An indoor air slide needs this moving table, 6,000 a year. It sits on a ball carriage 17 mm wide and 31 mm long, centred 29 mm behind the table's front face. Only the carriage's central 21 mm is steel; its top has M2 threads 2.3 mm deep at 12 by 13 mm. A strap clamp 35.5 mm long, 5 mm high and 6.5 mm deep, under M4 set screws 9, 24 and 39 mm back, presses that steel sideways. The fixed body lies 5.5 mm below the carriage's top, with a 7 mm rail between. Two M3 screws, 16 mm apart and 3.5 mm above the body, hold a front plate. Opposite the clamp, 34.25 mm back, a striker takes 210 N along the stroke. It has two M3 screws 7 mm apart, also 3.5 mm above the body, and a key 1.9 mm wide, 7 mm high and 0.8 mm deep with 0.3 mm chamfers. Four M3 screws at 25 by 20 mm hold light top brackets, and a 3 mm dowel pin in the middle of the four, over the carriage's centre, centres these.

The table needs one accurate pocket and threads on four faces, so I start from an extruded 6063-T6 channel, mill it all over and anodise it. It is 46 mm long, 40 mm wide and 9.5 mm high, which leaves 0.5 mm over the body.

The roof is 4.5 mm thick. Counterbores 2.5 mm deep leave 2 mm under the screw heads, so M2x4 screws reach 2 mm into the carriage. A shoulder 21 mm long stands in the pocket's far side and touches only the carriage's steel, not its end caps. On the other side, nearer the front, a land supports the strap's heel, and a 4.5 mm wall carries the set screws' threads.

The striker's screws enter behind the shoulder, where the wall is 11.5 mm thick. If their grip slips, the key bears on about 3.5 mm² of the keyway's flank, so 210 N makes about 60 MPa. A 10 mm slot clears the rail and runs out at the front, where it can also locate the end plate.

The model, in CadQuery:

```python
"""Table.

x is the height above the fixed body's foot, which lies 13 below the body's top; y runs across, with the clamp at -y; z runs back from the table's front face.
"""

from math import radians, tan
import cadquery as cq

HEIGHT = 23
WIDTH = 40
STROKE = 10
EDGE = 0.3  # broken edges and lead-ins
FINE_EDGE = 0.2
THREAD_MOUTH = 0.1  # how far a tapped hole's chamfer reaches past the thread
DRILL_POINT = 140
PITCH = {2: 0.4, 2.5: 0.45, 3: 0.5, 4: 0.7, 5: 0.8, 8: 1}  # ISO metric; M8 is the fine thread
CLEARANCE = {2: 2.4, 3: 3.4}
COUNTERBORE = {2: 4.2, 3: 6}
BODY_HEIGHT = 13
DOWEL_PIN, DOWEL_DEPTH = 3, 3  # for an ISO 2338 pin; once anodised, the hole is 3 +0.03/0
DOWEL_COAT_ROOM = 0.02  # it is cut so much larger, as the anodising closes it
DOWEL_PILOT_D, DOWEL_PILOT_DEPTH = 2.8, 3.5
FIXING_M = 3
GUIDE_M = 2
CARRIAGE_Z = 29  # its middle, from the table's front face
CARRIAGE_STEEL = 21
CARRIAGE_WIDTH = 17
CARRIAGE_PITCH_Y = 12
CARRIAGE_PITCH_Z = 13
CARRIAGE_COUNTERBORE_DEPTH = 2.5
GIB_STEP = 2.5
TABLE_LENGTH, TABLE_GAP, TABLE_BEVEL = 46, 0.5, 0.8
SET_M, SET_X, SET_Z, SET_PITCH, SET_MOUTH = 4, 16, 24, 15, 0.15
ROOF = 4.5  # over the carriage
SLOT_WIDTH = 10  # over the rail
POCKET_Z, POCKET_NEAR_Y, POCKET_FAR_Y, POCKET_R = 12, -15.5, 12, 2.1  # for carriage and gib
GIB_SLOT_Z = 4  # the pocket runs on so far for the gib's heel
TABLE_THREAD, TABLE_HOLE_DEPTH = 6.2, 7  # for the screws of end plate and striker
TOOL_M, TOOL_PITCH_Z, TOOL_PITCH_Y = 3, 25, 20  # tooling holes
PLATE_THICK = 6
SCREW_X = 16.5  # height of the plate's screws, the striker's screws and the adjuster
PLATE_M = 3
PLATE_SCREW_PITCH = 16
ADJUSTER_LENGTH = 21.5  # the fixed stopper screw with its soft tip, which the striker hits at the end of the stroke
ADJUSTER_SETBACK = 1.5  # from the front plate's face, with the slide retracted, back to the adjuster's front end
STRIKER_LENGTH = 14.5
STRIKER_SCREW_PITCH = 7
KEY_WIDTH = 2
KEY_DEPTH = 0.8
SIDE = WIDTH / 2
DOWEL_D = DOWEL_PIN + DOWEL_COAT_ROOM
TABLE_X = BODY_HEIGHT + TABLE_GAP
CEILING = HEIGHT - ROOF
CARRIAGE_HOLES = [(y * CARRIAGE_PITCH_Y / 2, z * CARRIAGE_PITCH_Z / 2) for y in (-1, 1) for z in (-1, 1)]  # z from its middle
DATUM_Y = CARRIAGE_WIDTH / 2
DATUM_ZS = (CARRIAGE_Z - CARRIAGE_STEEL / 2, CARRIAGE_Z + CARRIAGE_STEEL / 2)
LAND_Y = -DATUM_Y - GIB_STEP
SET_ZS = (SET_Z - SET_PITCH, SET_Z, SET_Z + SET_PITCH)
TOOL_HOLES = [(y * TOOL_PITCH_Y / 2, CARRIAGE_Z + z * TOOL_PITCH_Z / 2) for y in (-1, 1) for z in (-1, 1)]
PLATE_SCREW_YS = (-PLATE_SCREW_PITCH / 2, PLATE_SCREW_PITCH / 2)
STRIKER_Z = ADJUSTER_SETBACK + ADJUSTER_LENGTH + STROKE + STRIKER_LENGTH / 2 - PLATE_THICK  # its middle, from the table's front face
STRIKER_SCREW_ZS = (-STRIKER_SCREW_PITCH / 2, STRIKER_SCREW_PITCH / 2)


def drilled(work, points, d, depth, mouth=FINE_EDGE):
    """Cut flat-bottomed holes with chamfered mouths at these points of the workplane."""
    return work.pushPoints(points).cskHole(d, d + 2 * mouth, 90, depth)


def tapped(work, points, m, thread, depth=None, mouth=THREAD_MOUTH):
    """Cut tapped holes; with a depth they are blind, and the core drill runs on so far."""
    work = drilled(work, points, m, thread, mouth)
    if depth:
        r = (m - PITCH[m]) / 2
        tip = depth + r / tan(radians(DRILL_POINT / 2))
        core = (
            cq.Workplane("XZ")
            .polyline([(0, 0), (r, 0), (r, -depth), (0, -tip)])
            .close()
            .revolve(360, (0, 0), (0, 1))
            .val()
        )
        work = work.pushPoints(points).cutEach(lambda loc: core.moved(loc), True)
    return work


def pocket_outline():
    """The table's pocket, as (y, z), open to the rear: a datum shoulder stands in its far side, and a slot for the gib's heel runs on at the near side."""
    rear = TABLE_LENGTH + 2 * POCKET_R
    points = [
        (POCKET_NEAR_Y, rear),
        (POCKET_NEAR_Y, GIB_SLOT_Z),
        (LAND_Y, GIB_SLOT_Z),
        (LAND_Y, POCKET_Z),
        (POCKET_FAR_Y, POCKET_Z),
        (POCKET_FAR_Y, DATUM_ZS[0]),
        (DATUM_Y, DATUM_ZS[0]),
        (DATUM_Y, DATUM_ZS[1]),
        (POCKET_FAR_Y, DATUM_ZS[1]),
        (POCKET_FAR_Y, rear),
    ]
    return cq.Sketch().polygon(points + points[:1]).vertices(">X or <Y").fillet(POCKET_R)


table = (
    cq.Workplane(origin=(TABLE_X, 0, 0))
    .box(HEIGHT - TABLE_X, WIDTH, TABLE_LENGTH, centered=(False, True, False))
    .edges("|Z and >X")
    .chamfer(TABLE_BEVEL)
    .edges("|Z and <X")
    .chamfer(EDGE)
    .faces("<Z or >Z")
    .edges()
    .chamfer(FINE_EDGE)
)

# Slot over the rail, and the pocket for carriage and gib
pocket = cq.Workplane("YZ", origin=(TABLE_X, 0, 0)).placeSketch(pocket_outline()).extrude(CEILING - TABLE_X)
slot = cq.Workplane(origin=(TABLE_X, 0, 0)).box(
    CEILING - TABLE_X, SLOT_WIDTH, TABLE_LENGTH, centered=(False, True, False)
)
table = (
    table.cut(pocket.union(slot))
    .edges(cq.selectors.NearestToPointSelector((TABLE_X, DATUM_Y, CARRIAGE_Z)))
    .chamfer(EDGE)
)

# Three set screws in the near wall
near = table.copyWorkplane(cq.Workplane("XZ", origin=(0, -SIDE, 0)))
table = tapped(near, [(SET_X, z) for z in SET_ZS], SET_M, SIDE + POCKET_NEAR_Y, mouth=SET_MOUTH)

# Top: tooling holes, dowel hole and the carriage's screws
top = table.copyWorkplane(cq.Workplane("YZ", origin=(HEIGHT, 0, 0)))
top = tapped(top, TOOL_HOLES, TOOL_M, ROOF)
dowel = [(0, CARRIAGE_Z)]
top = drilled(top, dowel, DOWEL_D, DOWEL_DEPTH).pushPoints(dowel).hole(DOWEL_PILOT_D, DOWEL_PILOT_DEPTH)
carriage_screws = [(y, CARRIAGE_Z + z) for y, z in CARRIAGE_HOLES]
table = (
    drilled(top, carriage_screws, COUNTERBORE[GUIDE_M], CARRIAGE_COUNTERBORE_DEPTH)
    .pushPoints(carriage_screws)
    .hole(CLEARANCE[GUIDE_M], ROOF)
)

# Front: the end plate's screws
front = table.copyWorkplane(cq.Workplane("YX"))
table = tapped(front, [(y, SCREW_X) for y in PLATE_SCREW_YS], PLATE_M, TABLE_THREAD, TABLE_HOLE_DEPTH)

# Far wall: the striker's keyway and screws
key_depth = KEY_DEPTH + FINE_EDGE
keyway = cq.Workplane(origin=(TABLE_X, SIDE - key_depth, STRIKER_Z)).box(
    HEIGHT - TABLE_X, key_depth, KEY_WIDTH, centered=(False, False, True)
)
far = table.cut(keyway).copyWorkplane(cq.Workplane("ZX", origin=(0, SIDE, 0)))
table = tapped(far, [(STRIKER_Z + z, SCREW_X) for z in STRIKER_SCREW_ZS], FIXING_M, TABLE_THREAD, TABLE_HOLE_DEPTH)

result = table
```
